In a heavy cart's wheel unit, a fixed plunger of 100 mm nominal diameter hangs from a plate with a 130 mm bore and a 196 mm seat, and a cylinder slides on it by ±20 mm. Below that seat, at mid-stroke, lie the guides' centres at 66 and 196 mm, the rod seal at 171 to 181, two opposite keys (24 wide, 36 high, in line with the cable passage) at 110, which stop rotation and end the outward stroke, and the cylinder's floor at 257. It carries 65 kN on oil fed from an M18 x 1.5 union on top, and 39 kN sideways at the floor, up to 353 mm down; a cable passage of 62 mm runs 100 mm off its axis, a cable drum with two M6 screws on 68 mm stands on top, and 120 are made yearly.

Shank and flange are one piece of C45, turned in one chucking so that they run true, then ground and hard chromed for the seal.

The sideways load decides the shape. Just below the flange it gives 39 kN x 0.339 m = 13.2 kN m, or about 135 MPa in the shank. A 14 mm fillet eases the corner and still passes the plate's 130 mm bore. The flange is 196 x 24 mm, with eleven M12 threads and a dowel. They leave out the side where a 70 mm notch lets the cables through, and its top edge has a 4 mm chamfer for them.

The shank is 233 mm long, so 4 mm remains above the cylinder's floor when it is fully up.

Two slots, 12 mm deep and 77 mm long, take the keys: 36 mm of key, 40 mm of stroke and 1 mm spare. They end 148 mm below the seat, so the seal, which rises to 151 mm, never crosses them. Oil runs down a central bore.

The part in build123d (millimetres):

```python
"""Ram. Hangs through the swivel plate by its flange. The two slots take the barrel's keys, which take the free swivel along and end the outward stroke. The origin is in the middle of the shank's lower end, with z up; the flange's seat lies at z = 233."""

import math
from build123d import *

DECK_Z = 430
DECK_T = 20
PAD_T = 30
UNDER_Z = DECK_Z - DECK_T
PAD_Z = UNDER_Z - PAD_T
RING_H = 45
RING_STEP = 5
PAD_SEAT, PLATE_SEAT = 3, 2  # milled recesses in pad and plate, for the two races of the slewing ring between them
RING_Z = PAD_Z + PAD_SEAT - RING_H - RING_STEP
RAM_SEAT = 2
PLATE_TOP = RING_Z + PLATE_SEAT
LOOP_X = 100
LOOP_NOTCH = 70
STROKE = 20
RAM_D, RAM_PLAY, RAM_Z = 100, 0.08, 100
RAM_FLANGE_D, RAM_FLANGE_T, RAM_FILLET = 196, 24, 14
RAM_TOP = PLATE_TOP - RAM_SEAT + RAM_FLANGE_T
PORT, PORT_PITCH, PORT_DEPTH, OIL_WAY, OIL_ROOM = 18, 1.5, 16, 14, 20  # ISO 9974 oil port
KEY_Z = 223
KEY_W = 24
KEY_L = 36
KEY_DEPTH = 12
KEY_PLAY = 0.05


def circle(d, count, start=0):
    """Points on a bolt circle."""
    return [polar(d / 2, start + 360 * k / count) for k in range(count)]


def polar(r, angle):
    return r * math.cos(math.radians(angle)), r * math.sin(math.radians(angle))


def frame(origin, x, z):
    return Plane(origin, x_dir=x, z_dir=z).location


DRUM_SCREWS = circle(68, 2)
RAM_SCREW_R, RAM_SCREW_STEP = 82, 29
RAM_SCREWS, RAM_DOWEL = [polar(RAM_SCREW_R, 180 + k * RAM_SCREW_STEP) for k in range(-5, 6)], polar(RAM_SCREW_R, 180 - RAM_SCREW_STEP / 2)
PITCH = {3: 0.5, 4: 0.7, 5: 0.8, 6: 1, 8: 1.25, 10: 1.5, 12: 1.75, 16: 2, 18: PORT_PITCH, 22: 1.5, 30: 1.5, 36: 4}
TAP_DEPTH = {"drum": 12, "key": 14, "wheel": 20, "cheek": 36, "horn": 7, "switch": 10, "clip": 10, "nipple": 8}
LEAD_IN = 1
DOWEL = 10
EASY = 0.03
BASE = (Align.CENTER, Align.CENTER, Align.MIN)
HANG = (Align.CENTER, Align.CENTER, Align.MAX)
CUT = Mode.SUBTRACT


def section(points, z0=0):
    """Half section (radius, z) of a turned piece; z0 is the station of its origin."""
    with BuildSketch(Plane.XZ) as s:
        with BuildLine():
            Polyline(*[(r, z - z0) for r, z in points], close=True)
        make_face()
    return s.sketch


def post(points, d, z0, z1, mode=Mode.ADD, on=Location()):
    with Locations(*[on * Pos(x, y, z0) for x, y in points]):
        Cylinder(d / 2, z1 - z0, align=BASE, mode=mode)


def holes(points, d, z0, z1, on=Location()):
    post(points, d, z0, z1, CUT, on)


def drill_point(d):
    return d / 2 / math.tan(math.radians(59))


def blind(face, points, d, depth):
    """Drilled holes that end in the drill's point, in the face whose z points out of the piece."""
    holes(points, d, -depth, 0, face)
    with Locations(*[face * Pos(x, y, -depth) * Rot(180, 0, 0) for x, y in points]):
        Cone(d / 2, 0, drill_point(d), align=BASE, mode=CUT)


def core(m):
    return round(m - PITCH[m] + 0.01, 1)


def tapped(face, points, m, depth):
    blind(face, points, core(m), depth + 3 * PITCH[m])
    holes(points, m, -depth, 0, face)


def seat_bore(face, at, d, depth, edge=LEAD_IN):
    """A bored seat with its lead-in."""
    holes([at], d, -depth, 0, face)
    with Locations(face * Pos(*at)):
        Cone(d / 2, d / 2 + edge, edge, align=HANG, mode=CUT)


def top(z):
    return Pos(0, 0, z)


def under(z):
    """A face that looks down; a pattern on it is mirrored in y."""
    return Pos(0, 0, z) * Rot(180, 0, 0)


RAM_R, RAM_L = (RAM_D - RAM_PLAY) / 2, RAM_TOP - RAM_Z
RAM_FLANGE_R, RAM_SHANK_L = RAM_FLANGE_D / 2 - 0.05, RAM_L - RAM_FLANGE_T
RAM_SHANK = [(RAM_R - 2, 0), (RAM_R, 6), (RAM_R, RAM_SHANK_L)]
RAM_RIM = [(RAM_FLANGE_R - 0.3, RAM_SHANK_L), (RAM_FLANGE_R, RAM_SHANK_L + 0.3), (RAM_FLANGE_R, RAM_L - 1), (RAM_FLANGE_R - 1, RAM_L)]
NOTCH_EDGE = 4  # broken for the looms
RAM_SLOT = (KEY_L + 2 * STROKE + 1, KEY_W + KEY_PLAY)
RAM_SLOT_Z = KEY_Z + 0.5 - RAM_Z


def radial(side, x, z):
    """A face of a round piece that looks along +x or -x, with y up."""
    return frame((side * x, 0, z), (0, side, 0), (side, 0, 0))


with BuildPart() as p:
    revolve(section([(OIL_WAY / 2, 0), *RAM_SHANK, *RAM_RIM, (OIL_WAY / 2, RAM_L)]), Axis.Z)
    fillet(p.edges().filter_by(GeomType.CIRCLE).sort_by_distance((0, RAM_R, RAM_SHANK_L))[0], RAM_FILLET)
    seat_bore(top(RAM_L), (LOOP_X, 0), LOOP_NOTCH, RAM_FLANGE_T + 1, NOTCH_EDGE)
    with BuildSketch(*[Plane(radial(s, RAM_D / 2, RAM_SLOT_Z)) for s in (1, -1)]):
        SlotOverall(*RAM_SLOT, rotation=90)
    extrude(amount=-KEY_DEPTH, mode=CUT)
    blind(under(0), [(0, 0)], OIL_ROOM, RAM_L / 2)
    tapped(top(RAM_L), [(0, 0)], PORT, PORT_DEPTH)
    holes(RAM_SCREWS, 12, RAM_SHANK_L, RAM_L)
    tapped(top(RAM_L), DRUM_SCREWS, 6, TAP_DEPTH["drum"])
    holes([RAM_DOWEL], DOWEL + EASY, RAM_SHANK_L, RAM_L)

result = p.part
```
